A cover that shuts a ring magnet into an air cylinder's piston and takes the blow when that side lands.

- Datum: its outer face, z towards the piston.
- Piston: clamp face at z = 3.8, with a 10.8 mm O-ring recess in it to be closed. A cup, 33.2 mm inside and 35 mm outside, rises from there to z = 1.3.
- Magnet 33 × 25 × 2, lying in the cup from z = 1.8 to 3.8; brittle, must not be squeezed.
- Guide ring round the cup, 35 mm inside, to be kept on.
- Rod: 8.27 mm shank; its shoulder clamps the outer face with 6.3 kN.
- Landing: rubber ring 20 to 30 mm across, up to 3.9 kN, every stroke. It lies in a spigot of 37 mm bore, which the cover enters.
- 3,000 a year.

The landing load falls partly outside the hub, where only a thin web spans the magnet. That web decides the part.

Some 59% of an evenly pressed ring lies beyond the hub's 12.4 mm radius: 2,270 N at a lever of 1.34 mm, round a 78 mm circumference. At 1.2 mm thickness that bends to 163 MPa, more than the 145 MPa or so that 6061-T6 bears for many strokes. At 1.7 mm it is 81 MPa, and rather more once the rubber spreads outward. So the web is 1.7 mm thick out to 32.5 mm diameter, inside the cup, and leaves the magnet 0.1 mm of end play.

Further out the rim thins to 1.2 mm to pass over the cup. At 36.4 mm it enters the spigot and still overlaps the guide ring.

The 24.8 mm hub carries the clamp force, centres the magnet and closes the O-ring recess. The cover is turned from bar, parted off and faced.

CAD program (CadQuery, mm):

```python
"""Magnet cover."""

import cadquery as cq

EDGE = 0.3
PISTON_BORE = 8.3
FACE_D = 36.4
HUB_D, HUB_H, COVER_T = 24.8, 2.6, 1.2
WEB_D, WEB_T = 32.5, 1.7  # the cover is thicker where it spans the magnet and lands on the bumper

web = cq.Workplane("XY").circle(WEB_D / 2).extrude(WEB_T)
hub = cq.Workplane("XY").circle(HUB_D / 2).extrude(COVER_T + HUB_H).faces(">Z").edges().chamfer(EDGE)

result = (
    cq.Workplane("XY")
    .circle(FACE_D / 2)
    .extrude(COVER_T)
    .union(web)
    .union(hub)
    .faces(">Z")
    .workplane(origin=(0, 0, 0))
    .hole(PISTON_BORE)
    .faces("<Z")
    .edges()
    .chamfer(EDGE)
)
```
